Please design the body of our electric guitar, 400 a year. Datum: the face, the centreline, and Y = 0 at the bridge, positive toward the neck.

- Neck heel: 56 mm wide at Y 184, narrowing 3 mm per 100, corners R6, seated 18 deep. Four 4.2 x 45 screws from the back at X ±13, Y 203 and 243.
- Bridge posts: bushings 10 x 20 at X ±28.3, Y 9.
- Bridge block: X -32 to 44, Y -6 to -16.5 (to -23 at the treble end, for the tremolo arm's boss), 35.5 deep. Its foot swings from Y -2.6 to -30.5, where wood must stop it.
- Three springs, 36 deep, run from the block to a claw screwed into wood at Y 100.
- Pickups at Y 46, 98 and 150: 87 x 36, 18 deep.
- Controls: treble side, 27 deep plus wiring. Two slide switches, 7 x 23 and 11.5 deep, on the bass side at X -73, Y 181.8 and 205.3. Jack in the lower treble edge.
- Pickguard on the face, held by thirteen 3 x 12 screws; cover on the back, held by six.

Strings pull 460 N between neck and posts, and the three springs add 120 N between claw and posts; a strap end takes 120 N. It is worn for hours against ribs and forearm. Limit 2.4 kg.

The mass limit picks the wood. This body holds about 4 litres, so maple at 700 kg/m³ weighs 2.8 kg and pine at 500 weighs 2. I glue up two pine boards, rout them from both faces and paint them.

The block sets the thickness: 43 mm leaves 7.5 behind its foot. Pickup cavities are 20 deep from the face and the spring cavity 18 from the back, which leaves a 5 mm web. The control cavity, 36 deep, keeps a 7 mm floor. The block passes the face through a narrower slot, so a 5 mm ledge remains behind it.

Every cavity opens straight to one face, with corners of 5 mm radius or more for the cutter. Only the jack, wire, strap and claw holes need a drilling jig. Bushing holes are 9.9 for a press fit.

For comfort the edges are rounded to 8 mm. The face falls about 13 mm under the forearm, and the back is hollowed by about 17 mm at the ribs.

The model, in CadQuery:

```python
"""Body."""

from math import asin, atan, atan2, cos, degrees, hypot, radians, sin
import cadquery as cq

SCALE = 647.7
SET_BACK = 1
NUT_Y = SCALE + SET_BACK
BODY_T, EDGE_R = 43, 8
JACK_CENTRE, JACK_R, JACK_FROM, JACK_SPAN = (100, -103.5), 71, -59, 44  # the arc of the lower bout that carries the jack
BODY_OUTLINE = [(170, -98), (160.5, -67.5), (129, -12.5), (114.5, 26), (120, 65), (137, 118.5), (137.5, 159.5), (126.5, 183.5),
                (109.5, 193), (82.5, 188.5), (55, 183.5), (38, 191.5), (29, 207), (26.5, 230), (26, 247), (21.5, 259), (9, 264),
                (-8, 264), (-19, 261.5), (-27, 254.5), (-36, 245.5), (-50.5, 242.5), (-71, 253), (-99.5, 283.5), (-118, 295),
                (-131, 291), (-141, 276.5), (-143, 246), (-127, 190.5), (-110.5, 135), (-113, 91.5), (-136.5, 41), (-160.5, -12.5),
                (-165, -55), (-152, -94), (-123, -128.5), (-78, -155), (-17.5, -173.5), (48.5, -182), (102.5, -179)]
ARM_AT, ARM_ANGLE, ARM_R = (-143, 30), 31, 200  # the forearm contour falls away from this line
BELLY_AT, BELLY_REACH, BELLY_R = (-200, 115), 146, 100
POCKET_DEPTH, POCKET_PLAY = 18, 0.1
PICKUP_ROUT, SINGLE_ROUT_W, ROUT_DEPTH, ROUT_R = (90, 41), 38, 20, 6
CONTROL_ROUT = [(60, 27), (92, 27), (115, -46), (133, -54), (144, -73), (128, -88), (112, -77), (90, -50), (84, -27), (60, 2)]
CONTROL_DEPTH, CHANNEL_W, CHANNEL_DEPTH = 36, 12, 16
CHANNELS = [((20, 150), (20, 46)), ((36, 40), (70, 14)), ((-72, 178), (-36, 157))]  # for the wires
SLIDE_ROUT = (16, 50)
SLOT_X, SLOT_Y, SLOT_R, LEDGE = (-33, 45), (-19.5, -4), 5.2, 5  # the block's slot through the face; the plate's tail lands behind it
SLOT_BOSS, SWING_ROOM = (20, -26), 1.5  # the corner of the slot for the arm's boss; room before the block at full pull
SPRING_ROUT_W, SPRING_ROUT_END, SPRING_ROUT_DEPTH = 58, 100, 18
GROUND_HOLE, GROUND_D = (10.5, 58), 4
JACK_ANGLE, JACK_BORE, JACK_DEPTH, JACK_WIRE_D, JACK_WIRE_ANGLE, JACK_WIRE_DEPTH = -35, 22.2, 32, 8, 115, 78
BUTTONS_NEAR = [(-121, 296), (6.5, -177)]
SCREW_L = 12
SCREW_PILOT = 2.1
BIG_L = 45
BIG_PILOT = 3
BIG_HOLE = 5
STRAP_PILOT = 2.5
STRAP_DEPTH = 20
NUT_W, HEEL_W, HEEL_Y, HEEL_R = 41.9, 56, 184, 6
NECK_SCREWS = [(x, y) for x in (-13, 13) for y in (203, 243)]
POST_X = 28.3
POST_Y = 9
POST_NECK_D = 4
POSTS = [(s * POST_X, POST_Y) for s in (-1, 1)]
BUSH_L = 20
BUSH_HOLE = 9.9
PLATE_T = 2.5
PLATE_Z = 2.5
PLATE_REAR = -27
LIP_R = 2
LIP_Y = PLATE_REAR + PLATE_T + LIP_R  # where the lip's bend starts
KNIFE_R = 0.25
KNIFE_Y, PIVOT_Z = POST_Y - POST_NECK_D / 2, PLATE_Z + PLATE_T / 2
PIVOT_Y = KNIFE_Y - KNIFE_R
DIVE = 12  # degrees
TAIL_Y, TAIL_Z = PIVOT_Y - LIP_Y, PLATE_T / 2 + LIP_R  # from the pivot to the centre of the lip's bend
PULL = degrees(atan(TAIL_Z / TAIL_Y) - asin((PLATE_T + LIP_R - PIVOT_Z) / hypot(TAIL_Y, TAIL_Z)))  # until that bend lies on the body
BLOCK_H = 38
BLOCK_FRONT = -6
BLOCK_REAR = -16.5
BLOCK_BOSS = -23
BLOCK_FOOT = PLATE_Z - BLOCK_H
CLAW_T = 2
CLAW_Y = (64, 82)
CLAW_SCREW_X = 10.5
CLAW_SCREW_Z, CLAW_TILT = -36.5, 5  # the screws point out of the cavity, so that drill and driver clear the back
COVER_AT = (6, 36)
COVER_SCREWS = [(COVER_AT[0] + x, COVER_AT[1] + y) for x, y in ((-44, 70), (44, 70), (-44, 0), (44, 0), (-44, -70), (44, -70))]
GUARD_SCREWS = [(-93.5, 230.5), (-34, 213.5), (-72, 156), (-60, 70), (-43, 9), (43.5, 9), (78.5, -34), (143, -84.5), (117, -33),
                (94.5, 45), (116, 112.5), (106, 173), (54, 163.5)]
SLIDES = [(-73, 205.3), (-73, 181.8)]
JACK_SCREW_ARC = 16
HUMBUCKER_Y = (150, 46)
SINGLE_Y = 98


def half_width(y):
    return (NUT_W + (HEEL_W - NUT_W) * (NUT_Y - y) / (NUT_Y - HEEL_Y)) / 2


def block_foot_y(y, tilt):
    """Where the block's foot at y has swung to at that tilt."""
    return PIVOT_Y + (y - PIVOT_Y) * cos(radians(tilt)) + (BLOCK_FOOT - PIVOT_Z) * sin(radians(tilt))


SWING_Y = (block_foot_y(BLOCK_BOSS, DIVE), block_foot_y(BLOCK_FRONT, -PULL) + SWING_ROOM)  # the cavity's rear wall ends a dive


def heading(angle):
    return cq.Vector(cos(radians(angle)), sin(radians(angle)), 0)


def jack_arc(angle):
    """The point of the jack's arc at that angle."""
    return cq.Vector(*JACK_CENTRE) + heading(angle) * JACK_R


def body_outline():
    start, middle, end = [jack_arc(JACK_FROM + JACK_SPAN * t).toTuple()[:2] for t in (0, 0.5, 1)]
    tangents = [heading(JACK_FROM + JACK_SPAN + 90), heading(JACK_FROM + 90)]
    return (
        cq.Workplane("XY")
        .moveTo(*start)
        .threePointArc(middle, end)
        .spline([*BODY_OUTLINE, start], tangents=tangents, scale=False, includeCurrent=True)
        .close()
    )


def button_places():
    """Points on the side nearest to the buttons, and the directions out of the body there."""
    side = max(body_outline().edges().vals(), key=lambda e: e.Length())
    length = side.Length()
    places = []
    for x, y in BUTTONS_NEAR:
        near = cq.Vector(x, y, 0)
        t = min((i / 400 for i in range(401)), key=lambda u: (side.positionAt(u) - near).Length)
        for _ in range(10):
            t += (near - side.positionAt(t)).dot(side.tangentAt(t)) / length
        along = side.tangentAt(t)
        places.append((side.positionAt(t) - cq.Vector(0, 0, BODY_T / 2), cq.Vector(along.y, -along.x, 0)))
    return places


def neck_pocket(play=POCKET_PLAY):
    corners = [(s * (half_width(y) + play), y) for s, y in ((-1, HEEL_Y), (1, HEEL_Y), (1, 280), (-1, 280))]
    return cq.Workplane("XY").polyline(corners).close().extrude(-POCKET_DEPTH).edges("|Z").edges("<Y").fillet(HEEL_R)


def rounded(corners, radius, height, z=0):
    return cq.Workplane("XY", origin=(0, 0, z)).polyline(corners).close().extrude(height).edges("|Z").fillet(radius)


def frame(xs, ys, radius, height, z=0):
    return rounded([(xs[0], ys[0]), (xs[1], ys[0]), (xs[1], ys[1]), (xs[0], ys[1])], radius, height, z)


def pocket(x, y, w, h):
    return frame((x - w / 2, x + w / 2), (y - h / 2, y + h / 2), ROUT_R, -ROUT_DEPTH)


def channel(a, b):
    dx, dy = b[0] - a[0], b[1] - a[1]
    return (
        cq.Workplane("XY")
        .center((a[0] + b[0]) / 2, (a[1] + b[1]) / 2)
        .slot2D(hypot(dx, dy) + CHANNEL_W, CHANNEL_W, degrees(atan2(dy, dx)))
        .extrude(-CHANNEL_DEPTH)
    )


def front_routs():
    """The cavities in the face."""
    pickups = [(y, PICKUP_ROUT[1]) for y in HUMBUCKER_Y] + [(SINGLE_Y, SINGLE_ROUT_W)]
    middle = [(a + b) / 2 for a, b in zip(*SLIDES)]
    return [neck_pocket(),
            *[pocket(0, y, PICKUP_ROUT[0], w) for y, w in pickups],
            rounded(CONTROL_ROUT, ROUT_R, -CONTROL_DEPTH),
            pocket(*middle, *SLIDE_ROUT),  # switch cavity
            *[channel(a, b) for a, b in CHANNELS],
            frame(SLOT_X, SLOT_Y, SLOT_R, -(LEDGE + 1)),  # block slot
            frame((SLOT_BOSS[0], SLOT_X[1]), (SLOT_BOSS[1], SLOT_Y[1]), SLOT_R, -(LEDGE + 1))]  # slot for the arm's boss


def back_routs():
    """The same for the back."""
    return [frame(SLOT_X, SWING_Y, SLOT_R, BODY_T - LEDGE, -BODY_T),  # block cavity
            frame((-SPRING_ROUT_W / 2, SPRING_ROUT_W / 2), (BLOCK_REAR, SPRING_ROUT_END), ROUT_R, SPRING_ROUT_DEPTH, -BODY_T)]


def side_holes():
    """Place, outward direction, diameter and depth of the holes that are drilled in a jig."""
    middle = cq.Vector(0, 0, -BODY_T / 2)
    jack = jack_arc(JACK_ANGLE) + middle
    screw_angles = [JACK_ANGLE + s * JACK_SCREW_ARC for s in (-1, 1)]
    claw_out = cq.Vector(0, -cos(radians(CLAW_TILT)), -sin(radians(CLAW_TILT)))
    claw_heads = [cq.Vector(s * CLAW_SCREW_X, CLAW_Y[1] - CLAW_T, CLAW_SCREW_Z) for s in (-1, 1)]
    claw_pilots = [p + claw_out * (CLAW_Y[1] - CLAW_T - SPRING_ROUT_END) for p in claw_heads]
    return [(jack, heading(JACK_ANGLE), JACK_BORE, JACK_DEPTH),
            (jack, heading(JACK_WIRE_ANGLE) * -1, JACK_WIRE_D, JACK_WIRE_DEPTH),
            *[(jack_arc(a) + middle, heading(a), SCREW_PILOT, SCREW_L + 1) for a in screw_angles],
            *[(p, out, STRAP_PILOT, STRAP_DEPTH) for p, out in button_places()],
            *[(p, claw_out, BIG_PILOT, BIG_L - 8) for p in claw_pilots]]


def carved_slab():
    slab = body_outline().extrude(-BODY_T)

    fall = [(-ARM_R * sin(radians(a)), ARM_R * (cos(radians(a)) - 1)) for a in (14, 28)]
    arm = (
        cq.Workplane(cq.Plane(origin=(*ARM_AT, 0), xDir=heading(ARM_ANGLE), normal=heading(ARM_ANGLE - 90)))
        .moveTo(0, 0)
        .threePointArc(*fall)
        .lineTo(fall[1][0], 5)
        .lineTo(0, 5)
        .close()
        .extrude(300, both=True)
    )

    rise = [(BELLY_REACH - BELLY_R * sin(radians(a)), BELLY_R * (1 - cos(radians(a)))) for a in (20, 40)]
    belly = (
        cq.Workplane("XZ", origin=(*BELLY_AT, -BODY_T))
        .moveTo(BELLY_REACH, 0)
        .threePointArc(*rise)
        .lineTo(rise[1][0], -5)
        .lineTo(BELLY_REACH, -5)
        .close()
        .revolve(360, (0, 0, 0), (0, 1, 0))
    )

    slab = slab.cut(arm).cut(belly)
    sides = slab.faces().filter(lambda f: abs(f.normalAt().z) < 0.01)
    return sides.edges().filter(lambda e: e.geomType() != "LINE").fillet(EDGE_R)


body = carved_slab()
for rout in front_routs() + back_routs():
    body = body.cut(rout)

face = cq.Workplane("XY")
rear = cq.Workplane("XY", origin=(0, 0, -BODY_T))
body = (
    body
    .cut(face.pushPoints(GUARD_SCREWS).circle(SCREW_PILOT / 2).extrude(-SCREW_L))
    .cut(rear.pushPoints(COVER_SCREWS).circle(SCREW_PILOT / 2).extrude(SCREW_L))
    .cut(face.pushPoints(POSTS).circle(BUSH_HOLE / 2).extrude(-BUSH_L))
    .cut(face.pushPoints(NECK_SCREWS).circle(BIG_HOLE / 2).extrude(-BODY_T))
    .cut(face.pushPoints([GROUND_HOLE]).circle(GROUND_D / 2).extrude(-BODY_T))
)

for place, out, d, depth in side_holes():
    drill = cq.Workplane(cq.Plane(origin=place + out * 5, normal=out)).circle(d / 2).extrude(-(depth + 5))
    body = body.cut(drill)

result = body
```
